One fitter puts this bracket on the wall first, with 5.5 mm screws in plugs, then hangs a 75 N charger on it and locks it from below; 20,000 a year, outdoors. With x from the centre line, y up from the charger's lowest point and z from the wall, the charger's back is at z = 14 and has two 8.5 mm bosses at (±30, 405), joined behind by a bar 80 × 20 mm with its front at z = 10 and screw heads back to z = 5; feet at (±43, 100) and (±43, 315) and a pad with a moulding stub at (0, 230) bear on the bracket, and an M4 thread opens downward at (0, 24), z = 26, between cable glands from x = ±36. A 250 N downward lean on the connector, 0.30 m off the wall, makes 84 N·m with the weight.

The bracket has to hold the box hands-free, then resist 84 N·m. It is pressed from 2 mm galvanised sheet, 100 mm wide.

Near the top the sheet steps forward, leaving room behind for the bar and its screw heads. Two open notches, 9.7 mm wide, take the bosses from above. The bar then sits behind the sheet with 0.5 mm of play and stops the box tipping off.

From the lower feet to the notches is 305 mm, so the top is pulled with 84 / 0.305 = 275 N. At the upper wall holes, 29 mm lower, this and at most 350 N hanging 10.5 mm forward give (275 × 29 + 350 × 10.5) / 58 mm³ = 200 MPa. That is near yield for soft lots, so it needs a load test.

The foot narrows to 50 mm to pass between the glands and turns forward as a tab for the lock screw.

The model, in CadQuery:

```python
"""Wall plate. Here z = 0 is the charger's back, 14 mm off the wall."""

import cadquery as cq

BOSS = 7.5
HEIGHT = 460
SHEET, PLATE_W, TAB_W, TAB_L, TAB_R, WALL_Z, HANGER_Z, WALL_HOLE_D = 2, 100, 50, 30, 5, -14, -4, 6.5
HANGER_X = 30
HANGER_Y = 405
HANGER_PLAY = 0.5
JOGGLE_Y = 385
TAB_Y = 24
LOCK_Z = 12
LOCK_HOLE = 5
WALL_HOLES = [(x, y) for x in (-35, 35) for y in (76, 376)]
PAD = (0, HEIGHT / 2)
SPRUE_HOLE_D = 12

HANGER_SCREWS = [(-HANGER_X, HANGER_Y), (HANGER_X, HANGER_Y)]

TAB_END = LOCK_Z + 9
NOTCH_W = BOSS + 1.2 + 2 * HANGER_PLAY
HANGER_LOW = HANGER_Z + HANGER_PLAY
BEND_IN, BEND_OUT = SHEET, 2 * SHEET

# the bent sheet, drawn from the side: tab, wall flat, joggle and hanger flat
plate = (
    cq.Workplane("YZ")
    .moveTo(TAB_Y - SHEET, TAB_END)
    .lineTo(TAB_Y - SHEET, WALL_Z + BEND_OUT)
    .tangentArcPoint((BEND_OUT, -BEND_OUT))
    .lineTo(JOGGLE_Y - BEND_IN, WALL_Z)
    .tangentArcPoint((BEND_OUT, BEND_OUT))
    .lineTo(JOGGLE_Y + SHEET, HANGER_LOW - BEND_IN)
    .tangentArcPoint((BEND_IN, BEND_IN))
    .lineTo(HANGER_Y + 4, HANGER_LOW)
    .lineTo(HANGER_Y + 4, HANGER_LOW + SHEET)
    .lineTo(JOGGLE_Y + BEND_OUT, HANGER_LOW + SHEET)
    .tangentArcPoint((-BEND_OUT, -BEND_OUT))
    .lineTo(JOGGLE_Y, WALL_Z + BEND_OUT)
    .tangentArcPoint((-BEND_IN, -BEND_IN))
    .lineTo(TAB_Y + BEND_IN, WALL_Z + SHEET)
    .tangentArcPoint((-BEND_IN, BEND_IN))
    .lineTo(TAB_Y, TAB_END)
    .close()
    .extrude(PLATE_W / 2, both=True)
)

# the tab passes between the glands
tab_sides = (
    cq.Workplane("XY", origin=(0, TAB_Y, WALL_Z))
    .pushPoints([(side * (PLATE_W + TAB_W) / 2, 0) for side in (-1, 1)])
    .rect(PLATE_W, 2 * TAB_L)
    .extrude(TAB_END - WALL_Z)
    .edges("|Z")
    .fillet(TAB_R)
)

# the shell's bosses lie in two notches
notches = (
    cq.Workplane("XY")
    .pushPoints([(x, y + NOTCH_W / 2 + HANGER_PLAY) for x, y in HANGER_SCREWS])
    .slot2D(2 * NOTCH_W, NOTCH_W, 90)
    .extrude(HANGER_Z)
)

wall = cq.Workplane("XY", origin=(0, 0, WALL_Z))
wall_holes = wall.pushPoints(WALL_HOLES).circle(WALL_HOLE_D / 2).extrude(SHEET)
sprue_hole = wall.center(*PAD).circle(SPRUE_HOLE_D / 2).extrude(SHEET)  # clears the sprue's stub on the shell's pad
lock_hole = cq.Workplane("XZ", origin=(0, TAB_Y, LOCK_Z)).circle(LOCK_HOLE / 2).extrude(SHEET)

result = plate.cut(tab_sides).cut(notches).cut(wall_holes).cut(sprue_hole).cut(lock_hole)
```
